- Carries a servo motor's rotor and encoder and drives the customer's coupling. 30,000 a year.
- Datum: flange face, forward positive.
- Output: 14 h6 up to +30 mm, key 5 x 5 x 20 mm; couplings must be drawn on, not hammered.
- Lip seal for a 15 mm shaft, from −0.8 to +6.2 mm.
- Front bearing 15 x 35 x 11 mm, from −2.3 to −13.3, takes thrust both ways; a DIN 471 ring 15 x 1 holds it in front.
- Rotor core: bore 18 H7, pressed on from behind against a stop at −24.2; its rear end is at −52.7.
- Rear bearing 12 x 28 x 8 mm, from −58 to −66, pressed on from behind.
- Encoder hub: 8 mm bore, clamped by an M3 screw against the shaft's end at −77.2.
- Peak torque 3.8 N m; 245 N radial and 98 N axial at the tip; up to 4,500 r/min.

Everything is pushed on from one end or the other, so the diameters fall both ways from a 20.5 mm collar. The collar's front face stops the bearing and its rear face the rotor core.

C45 is turned from bar, milled for the key, hardened and ground. Relief grooves 1.5 mm wide at both bearing shoulders and the core's stop let the wheel run out, and let the parts seat square.

Strength isn't critical. At the keyway's inner end, counting only the 11 mm circle under the 3 mm deep slot, 245 N x 23 mm gives 43 MPa. The keyway is closed at both ends and holds the key tightly.

The seal's track is 14.97 mm, just under the bearing's bore, so the bearing passes over it without scoring it. The core's seat is ground to s6, at least 0.010 mm of interference, so the core needs no key.

An M4 thread, 15 mm deep, in the front end draws couplings on; an M3 thread in the rear clamps the hub.

CAD program (FreeCAD, mm):

```python
"""Shaft."""

import FreeCAD as App
import Part
from FreeCAD import Vector

BOSS_Z = 6.5
SHAFT_D, TIP_Z, TIP_THREAD = 14, 30, 15
KEY_W, KEYWAY_W, KEY_L, KEY_DEPTH, KEY_Z = 5, 4.97, 20, 3, 17  # DIN 6885 A in a P9 keyway
FRONT_BEARING, FRONT_Z = (15, 35, 11), -2.3
REAR_BEARING, REAR_Z = (12, 28, 8), -58
SHAFT_GROOVE = (14.3, 1.1)
STACK = 30
STACK_Z = -22.7
SEAT_D, COLLAR_D, PRESS = 18, 20.5, 0.04  # the core sits H7/s6
DISH_H = 1.5
STUB_D, STUB_Z, STUB_THREAD = 8, -77.2, 8
STACK_END_Z = STACK_Z - STACK
CORE_STOP_Z = STACK_Z - DISH_H
FRONT_END_Z, REAR_END_Z = FRONT_Z - FRONT_BEARING[2], REAR_Z - REAR_BEARING[2]


def turned(*points):
    """A solid of revolution through (diameter, z) points."""
    section = [Vector(d / 2, 0, z) for d, z in points]
    face = Part.Face(Part.makePolygon(section + section[:1]))
    return face.revolve(Vector(0, 0, 0), Vector(0, 0, 1), 360)


FRONT_D, REAR_D = FRONT_BEARING[0] + 0.008, REAR_BEARING[0] + 0.006  # k5 seats
TRACK_D = FRONT_BEARING[0] - 0.03  # the bearing passes over the seal's track without scoring it
SHAFT_PROFILE = [(SHAFT_D - 1, TIP_Z), (SHAFT_D, TIP_Z - 0.5), (SHAFT_D, BOSS_Z), (TRACK_D, BOSS_Z - 0.8), (TRACK_D, FRONT_Z + 1), (FRONT_D, FRONT_Z),
                 (FRONT_D, FRONT_END_Z), (COLLAR_D, FRONT_END_Z), (COLLAR_D, CORE_STOP_Z), (SEAT_D + PRESS, CORE_STOP_Z), (SEAT_D + PRESS, STACK_END_Z),
                 (REAR_D + 4, STACK_END_Z - 2.5), (REAR_D + 4, REAR_Z), (REAR_D, REAR_Z), (REAR_D, REAR_END_Z - 0.5),
                 (STUB_D - 0.02, REAR_END_Z - 3), (STUB_D - 0.02, STUB_Z + 0.5), (STUB_D - 1, STUB_Z)]
RELIEF_W = 1.5
SHAFT_GROOVES = [(SHAFT_GROOVE[0], FRONT_Z, SHAFT_GROOVE[1]), (FRONT_BEARING[0] - 0.4, FRONT_END_Z, RELIEF_W),  # diameter, rear side, width
                 (SEAT_D - 0.4, CORE_STOP_Z - RELIEF_W, RELIEF_W), (REAR_BEARING[0] - 0.4, REAR_Z - RELIEF_W, RELIEF_W)]


def make_keyway():
    x, r = SHAFT_D / 2 - KEY_DEPTH, KEYWAY_W / 2
    reach = (KEY_L + 0.2) / 2 - r
    low, high = KEY_Z - reach, KEY_Z + reach
    outline = Part.Wire([
        Part.LineSegment(Vector(x, r, low), Vector(x, r, high)).toShape(),
        Part.Arc(Vector(x, r, high), Vector(x, 0, high + r), Vector(x, -r, high)).toShape(),
        Part.LineSegment(Vector(x, -r, high), Vector(x, -r, low)).toShape(),
        Part.Arc(Vector(x, -r, low), Vector(x, 0, low - r), Vector(x, r, low)).toShape(),
    ])
    return Part.Face(outline).extrude(Vector(KEY_W, 0, 0))


def make_shaft():
    shaft = turned((0, TIP_Z), *SHAFT_PROFILE, (0, STUB_Z))
    for d, z, w in SHAFT_GROOVES:
        shaft = shaft.cut(turned((d, z), (COLLAR_D, z), (COLLAR_D, z + w), (d, z + w)))
    shaft = shaft.cut(make_keyway())
    # M4 for drawing on a coupling, M3 for the encoder hub
    for z, way, d, core, thread in ((TIP_Z, -1, 4, 3.3, TIP_THREAD), (STUB_Z, 1, 3, 2.5, STUB_THREAD)):
        shaft = shaft.cut(turned((0, z), (d + 0.8, z), (d, z + way * 0.7), (d, z + way * thread), (core, z + way * thread),
                                 (core, z + way * (thread + 2.5)), (0, z + way * (thread + 2.5 + 0.3 * core))))
    return shaft.removeSplitter()


result = make_shaft()
Part.show(result)
```
